Radiator manifolds need a threaded port for a vent at the top and a drain at the bottom. One part should serve both places.

- It is welded over a 30 mm radial hole in a pipe, 88.9 mm outside with a 3.2 mm wall. Nothing may stand into the bore, where it would trap air or oil.
- Vent plug: G1/2, 14 mm shank, and a head with a flat underside 30 mm across that must stop metal to metal. It seals on a nitrile washer, 22 x 27 x 3 mm, to be squeezed 20%.
- Drain plug: DIN 908 G1/2, 14 mm shank, with a 26 mm collar on a copper ring, 21 x 26 x 1.5 mm.
- Both shanks are relieved for 3 mm under the head.
- Welding must not distort the thread.
- 12,000 a year.

Everything here is round and on one axis, so it is turned from S235 bar. Face, recess, thread and spigot come from one chucking, which keeps the sealing face square to the thread.

The spigot is 29.8 mm across, an easy fit in the hole. It is 3.2 mm long, so it ends flush with the crown of the bore.

The recess is 27.2 mm wide and 2.4 mm deep. It centres the nitrile washer and fixes its squeeze at 3 to 2.4 mm, because the vent's head stops on the steel land outside it. The copper ring lies in the same recess, and the 26 mm collar follows it in.

A 21.5 mm mouth, which ends 3 mm below the face, leads the plugs in and matches their relief. The G1/2 thread ends 18 mm below the face, past the tip of a 14 mm shank. The body is 27 mm high, so 9 mm of plain bore lies between the thread and the pipe, which keeps the thread clear of the weld's heat.

CAD program (build123d, mm):

```python
"""Socket."""

from build123d import *

PIPE_WALL = 3.2
PORT_D = 30  # takes a socket's spigot
THREAD_D = 20.955
CORE_D = 19.1
THREAD_DEPTH = 18  # from the socket's face; it ends clear of the weld's heat
MOUTH_D = 21.5  # leads the plug in, and is as deep as its relief
SOCKET_D = 31
SOCKET_HEIGHT = 27
SPIGOT_D = PORT_D - 0.2
SPIGOT = PIPE_WALL  # it ends flush with the crown of the bore, so that no air is trapped
EDGE = 0.5
WASHER_D = 27
WASHER_FREE = 3  # as bought
RECESS_D = WASHER_D + 0.2  # centres and confines the washer
RECESS = 0.8 * WASHER_FREE  # the washer's thickness once the plug's head meets the socket
RELIEF = 3
UP = (Align.CENTER, Align.CENTER, Align.MIN)
DOWN = (Align.CENTER, Align.CENTER, Align.MAX)

with BuildPart() as socket:
    Cylinder(SOCKET_D / 2, SOCKET_HEIGHT, align=UP)
    chamfer(socket.edges().sort_by(Axis.Z)[-1], EDGE)
    Cylinder(SPIGOT_D / 2, SPIGOT, align=DOWN)
    with Locations((0, 0, SOCKET_HEIGHT)):
        CounterBoreHole(CORE_D / 2, RECESS_D / 2, RECESS)
        Hole(MOUTH_D / 2, RELIEF)
        Hole(THREAD_D / 2, THREAD_DEPTH)

result = socket.part
```
